- Middle gear of a throttle's two-stage reduction, between motor and shaft.
- Turns on a fixed 5 mm hardened pin. Heights are from the case floor; the cover's boss ends the space at 13.0 mm.
- Driven by a steel pinion: 12 teeth, module 0.7, shift +0.3, axis 24.5 mm away, heights 6.5 to 12.5 mm.
- Drives a plastic sector: pitch of 49 teeth, module 1, shift -0.3, axis 30.5 mm away on the other side, heights 1.8 to 7.2 mm.
- First-stage ratio 58:12, second 49:12.
- Worst load, motor stalled cold: 29 N from the pinion, 97 N on the sector.
- Runs back and forth for 5 million throttle strokes, greased, -40 to 120 °C.
- 100,000 a year.

The ratios fix the tooth counts: a 58-tooth wheel of module 0.7 above a 12-tooth gear of module 1. Moulding both in one piece of PPS-GF40 keeps them in line and needs no joint. The material keeps useful strength at 120 °C and runs on the greased pin without a bush.

The small gear is the critical one. Its +0.3 shift avoids undercut, and 97 N over 5.4 mm of shared face gives about 60 MPa at the root.

The wheel is 4.2 mm wide and starts at 7.8 mm, 0.6 mm above the sector. A recess leaves a 2.2 mm web and a rim about 2.1 mm thick under the teeth. The wall between small gear and bore is 2.3 mm, so the part cools evenly and stays round.

The bore is 5.2 mm over its middle 7.8 mm and eased toward both ends. Overall length is 12.5 mm, with 0.5 mm of end play. A small pad in the recess takes the gate.

The model, in FreeCAD:

```python
"""Idler gear. It turns about y; the case floor is at y = 45.5, so a height above the floor is y - 45.5."""

import math
import FreeCAD as App
import Part
from FreeCAD import Vector

FAST, SLOW, SHIFT, BACKLASH = (0.7, 12, 58), (1, 12, 49), 0.3, 0.12
SECTOR_Y = 47.3
WHEEL_Y = 53.3
WHEEL_TOP = 57.5
PIN_D = 5
GATE_PAD = 8
IDLER_RUN = (47.4, 55.2)
FLOOR_Y = 45.5


def polar(r, angle):
    return Vector(r * math.cos(math.radians(angle)), 0, r * math.sin(math.radians(angle)))


def turned(points, x=0):
    """A body of revolution along y, from corners (radius, y)."""
    corners = [Vector(x + r, y, 0) for r, y in points]
    profile = Part.Face(Part.makePolygon(corners + corners[:1]))
    return profile.revolve(Vector(x, 0, 0), Vector(0, 1, 0), 360)


def teeth(y, module, count, shift, first=0):
    """Outline of a 20 degree involute gear with round roots and a tooth at the angle `first`."""
    pitch, pressure, step = module * count / 2, math.radians(20), 360 / count
    base, root, tip = pitch * math.cos(pressure), pitch + module * (shift - 1.4), pitch + module * (shift + 1)
    involute = lambda a: math.tan(a) - a
    half = (math.pi / 2 + 2 * shift * math.tan(pressure) - BACKLASH) / count + involute(pressure)
    foot = max(base, root + 0.2 * module)
    flank = [(r, math.degrees(half - involute(math.acos(base / r)))) for r in (foot, (2 * foot + tip) / 3, tip)]
    outline = []
    for a in (first + k * step for k in range(count)):
        up, down = ([polar(r, a + side * w) for r, w in flank] for side in (-1, 1))
        outline += [
            Part.Arc(up[0], up[1], up[2]).toShape(),
            Part.LineSegment(up[2], down[2]).toShape(),
            Part.Arc(down[2], down[1], down[0]).toShape(),
            Part.Arc(down[0], polar(root, a + step / 2), polar(foot, a + step - flank[0][1])).toShape(),
        ]
    return Part.Face(Part.Wire(outline)).translated(Vector(0, y, 0))


bore, end = PIN_D / 2 + 0.1, WHEEL_TOP + 0.7
pinion = teeth(WHEEL_Y, SLOW[0], SLOW[1], SHIFT, 180).extrude(Vector(0, SECTOR_Y - 0.8 - WHEEL_Y, 0))
wheel = teeth(WHEEL_TOP, FAST[0], FAST[2], -SHIFT, 180 / FAST[2]).extrude(Vector(0, WHEEL_Y - WHEEL_TOP, 0))
recess = turned([(4.8, WHEEL_Y + 2.2), (16.8, WHEEL_Y + 2.2), (17, WHEEL_TOP), (4.6, WHEEL_TOP)])
recess_floor = min(recess.Faces, key=lambda face: face.CenterOfMass.y)
recess = recess.makeFillet(0.8, recess_floor.Edges)
hub = turned([(0, FLOOR_Y + 0.2), (4.2, FLOOR_Y + 0.2), (4.2, end), (0, end)])
pad = turned([(0, WHEEL_Y), (1.3, WHEEL_Y), (1.1, end), (0, end)], GATE_PAD)
low, high = IDLER_RUN  # the bore runs under the middle of both tooth loads, and is eased beyond
hole = turned([(0, FLOOR_Y), (bore + 0.3, FLOOR_Y), (bore, low), (bore, high), (bore + 0.3, end), (0, end)])

result = pinion.fuse(wheel).cut(recess).fuse(hub).fuse(pad).cut(hole).removeSplitter()
Part.show(result)
```
